A finger of a prosthetic hand closes when this wheel winds in its line: 19.5 mm of 0.6 mm braided cord in about one turn, pulled with up to 123 N from 0.37 N m. It runs on a fixed steel axle of 2.94 mm and is driven by a hardened right-handed worm with one start, module 0.5, 6.5 mm pitch diameter and 20° pressure angle, whose axis crosses 9.25 mm from the axle, in line with the middle of the teeth. Five wheels sit along the axle at 11 mm pitch, each with 0.25 mm to a fixed wall at either end, turning at no more than 27 rpm with grease on teeth and bore and a dry cord, and 500 are made a year.

Torque and pull fix the drum: 0.37 N m / 123 N = 3 mm to the middle of the cord, and one turn winds 18.8 mm. The centre distance leaves a 12 mm pitch circle, so 24 teeth, cut at the worm's lead angle of 4.4°. At that circle the teeth carry 62 N, and the axle's friction on top.

Phosphor bronze slides well on both the hardened worm and the steel axle, so the 3 mm bore needs no bush. The drum's core is 5.4 mm across, which leaves 1.2 mm of wall round the axle. It is 3.2 mm wide, room for spare turns, and an 8.5 mm flange keeps the cord on.

The cord is too slippery to clamp. It passes through a 1 mm hole in the toothed web, and its knot sits in a pocket 2.4 mm deep in the far face, clear of the wall 0.25 mm away. The blank is turned and reamed, then hobbed, drilled and tumbled smooth for the cord.

The model, in FreeCAD:

```python
"""Winch wheel."""

import math
import FreeCAD as App
import Part
from FreeCAD import Vector

LEAD_IN = 0.3  # at both mouths of the axle's bore
TENDON_D = 0.6
MODULE, TEETH, WORM_D, PRESSURE_ANGLE, BACKLASH = 0.5, 24, 6.5, 20, 0.05
WORM_LEAD, LEAD_ANGLE = math.pi * MODULE, math.degrees(math.atan(MODULE / WORM_D))
WHEEL_R = (MODULE * TEETH / 2 - 1.25 * MODULE, MODULE * TEETH / 2 + MODULE)  # root and tip
AXLE_D = 3
FACE_W, DRUM_R, DRUM_W, FLANGE_R, FLANGE_T = 3.5, 3, 3.2, 4.25, 0.8  # the drum's radius is to the middle of the tendon
KNOT_R = 3.3
KNOT_HOLE_D = 1
KNOT_D = 2.2
KNOT_DEEP = 2.4
UP = Vector(0, 0, 1)
DOWN = Vector(0, 0, -1)


def lead_ins(mouths, d):
    """Cones that chamfer the mouths of bores, each given by its centre and the way it opens."""
    return [Part.makeCone(d / 2 - LEAD_IN, d / 2 + 2 * LEAD_IN, 3 * LEAD_IN, centre - way * (2 * LEAD_IN), way)
            for centre, way in mouths]


def wheel_section():
    """Involute teeth, with a gap on x."""
    pitch, (root, tip), angle = MODULE * TEETH / 2, WHEEL_R, math.radians(PRESSURE_ANGLE)
    base = pitch * math.cos(angle)

    def involute(a):
        return math.tan(a) - a

    def half_gap(r):
        return (WORM_LEAD / 2 + BACKLASH) / 2 / pitch - involute(angle) + involute(math.acos(min(1, base / r)))

    def on(r, side, step):
        a = step * 2 * math.pi / TEETH + side * half_gap(r)
        return Vector(r * math.cos(a), r * math.sin(a), 0)

    edges = []
    for k in range(TEETH):
        edges.append(Part.Arc(on(tip, -1, k), on(pitch, -1, k), on(base, -1, k)).toShape())
        gap = [on(base, -1, k), on(root, -1, k), on(root, 1, k), on(base, 1, k)]
        edges += [Part.LineSegment(a, b).toShape() for a, b in zip(gap, gap[1:])]
        edges.append(Part.Arc(on(base, 1, k), on(pitch, 1, k), on(tip, 1, k)).toShape())
        edges.append(Part.Arc(on(tip, 1, k), on(tip, 0, k + 0.5), on(tip, -1, k + 1)).toShape())
    return Part.Wire(edges)


def make_winch_wheel():
    """The tendon passes from the drum through the web, and its knot lies sunk in the far face."""
    web, core = FACE_W / 2, DRUM_R - TENDON_D / 2
    twist, end = math.degrees(web * math.tan(math.radians(LEAD_ANGLE)) / (MODULE * TEETH / 2)), web + DRUM_W + FLANGE_T

    sections = []
    for side in (-1, 1):
        section = wheel_section()
        section.Placement = App.Placement(Vector(0, 0, side * web), App.Rotation(UP, side * twist))
        sections.append(section)
    wheel = Part.makeLoft(sections, True, True)

    drum = Part.makeCylinder(core, DRUM_W, Vector(0, 0, web))
    flange = Part.makeCylinder(FLANGE_R, FLANGE_T, Vector(0, 0, end - FLANGE_T))
    wheel = wheel.fuse(drum.fuse(flange))

    wheel = wheel.cut(Part.makeCylinder(AXLE_D / 2, 2 * end, Vector(0, 0, -end)))
    for cone in lead_ins([(Vector(0, 0, end), UP), (Vector(0, 0, -web), DOWN)], AXLE_D):
        wheel = wheel.cut(cone)

    knot = Vector(KNOT_R, 0, -web)
    wheel = wheel.cut(Part.makeCylinder(KNOT_HOLE_D / 2, FACE_W, knot))
    wheel = wheel.cut(Part.makeCylinder(KNOT_D / 2, KNOT_DEEP, knot))
    return wheel


result = make_winch_wheel()
Part.show(result)
```
